Each of the two sloping tail fins on a small aircraft needs a smooth inner face from its leading edge to its moving rudder. A fin is 440 mm long with a constant NACA 0009 section of 186 mm chord, thickened in proportion to the distance from the leading edge, so that the trailing edge is 2.6 mm thick. Measured from the leading edge, the face must end at 139 mm, ahead of the rudder's hinges, and it rests on a 10 mm wide spar there. It meets the fin's other face on the chord line at the leading edge. A foam core supports it at least every 26 mm along the fin. A servo's cover, 60 × 46 mm, lies flush in it, 62 mm behind the leading edge and 19 mm to starboard of mid-length on both fins. There the core gives way to the servo's frame, 70 × 54 mm, which is glued to the inside of the face and leaves at most 29 mm free beside it. Fins see up to 60 N of air load, with sun and dust. That makes 120 a year.

The face is a long, shallow curve with no detail inside, which is what vacuum forming does cheaply. ASA stands sunlight, and white paint keeps it cooler. A hollow tool puts the formed sheet's outer side against the tool, so the airfoil is true where the air meets it, whatever the sheet does in thickness.

With a core behind it every 26 mm, and at most 29 mm free beside the servo's frame, 0.9 mm of skin is enough for a fin that carries 60 N. The skin covers half the section, from the leading edge to 139.2 mm, where its edge lies on the spar.

After forming, the edges and one window are cut. The window is 61 × 47 mm, which leaves 0.5 mm round the servo's cover, and its corners are rounded. The section is the same all along the fin and the window lies to starboard on both fins, so a single tool and a single trim serve port and starboard.

CAD program (CadQuery, mm):

```python
"""Tail inner skin."""

import math
import cadquery as cq

LOWER = -1
RIM = 0.095  # half the glue line between two formed shells
SKIN, EDGE = 0.9, 1.3  # formed skin, and half the trailing edge
HINGE_GAP = 3.8
HINGE_BACK = 3
TAIL_CHORD = 186
TAIL_FOIL = (0.09, 0)
TAIL_LENGTH = 440
RUDDER_CHORD = 46
RUDDER_Y = TAIL_CHORD - RUDDER_CHORD + HINGE_BACK
BAY_SHIFT = 19
COVER_L = 60
COVER_W = 46
TAIL_BAY_Y = 62


def foil_point(t, chord, foil, side, inset=0):
    """Chord station and height of a NACA four-digit section at t squared of its chord, or of a line inset from it."""
    if inset:
        (y0, z0), (y1, z1) = (foil_point(v, chord, foil, side) for v in (max(t - 0.001, 0), t + 0.001))
        (y, z), step = foil_point(t, chord, foil, side), math.hypot(y1 - y0, z1 - z0)
        return y + side * inset * (z1 - z0) / step, z - side * inset * (y1 - y0) / step
    u, (thick, camber) = t * t, foil
    mean = camber * ((0.8 * u - u * u) / 0.16 if u < 0.4 else (0.2 + 0.8 * u - u * u) / 0.36)
    half = 5 * thick * (0.2969 * t - 0.126 * u - 0.3516 * u ** 2 + 0.2843 * u ** 3 - 0.1036 * u ** 4)
    return u * chord, chord * (mean + side * half) + side * EDGE * u


TAIL_BACK = RUDDER_Y - HINGE_GAP


def tail_half(side, reach, inset=0, sink=-RIM):
    """Half the tail section, closed sink beyond its chord line, over the span from -reach to reach."""
    last = TAIL_BACK + 8
    curve = [foil_point(k / 18 * math.sqrt(last / TAIL_CHORD), TAIL_CHORD, TAIL_FOIL, side, inset) for k in range(19)]
    curve = [
        (max(y, inset + 0.5 * last * (k / 18) ** 2), side * max(side * z, 0.3 + 0.005 * k))
        for k, (y, z) in enumerate(curve)
    ]
    curve[0] = (inset, -side * min(sink, 0))
    curve[-1] = (last - (inset + 0.3), curve[-1][1])
    section = (
        cq.Workplane("YZ", origin=(-reach, 0, 0))
        .spline(curve, parameters=list(range(len(curve))))
        .lineTo(last - inset, -side * sink)
    )
    if sink > 0:
        section = section.lineTo(inset, -side * sink)
    return section.close().extrude(2 * reach)


def tail_skin(side):
    back = (
        cq.Workplane("XY")
        .box(2 * TAIL_LENGTH, TAIL_CHORD - TAIL_BACK, 40, centered=(True, False, True))
        .translate((0, TAIL_BACK, 0))
    )
    skin = (
        tail_half(side, TAIL_LENGTH / 2)
        .cut(tail_half(side, TAIL_LENGTH / 2 + 8, SKIN, 4))
        .cut(back)
    )
    if side == LOWER:
        window = (
            cq.Workplane("XY")
            .box(COVER_L + 1, COVER_W + 1, 40)
            .edges("|Z")
            .fillet(4.5)
            .translate((-BAY_SHIFT, TAIL_BAY_Y, 0))
        )
        skin = skin.cut(window)
    return skin


result = tail_skin(LOWER)
```
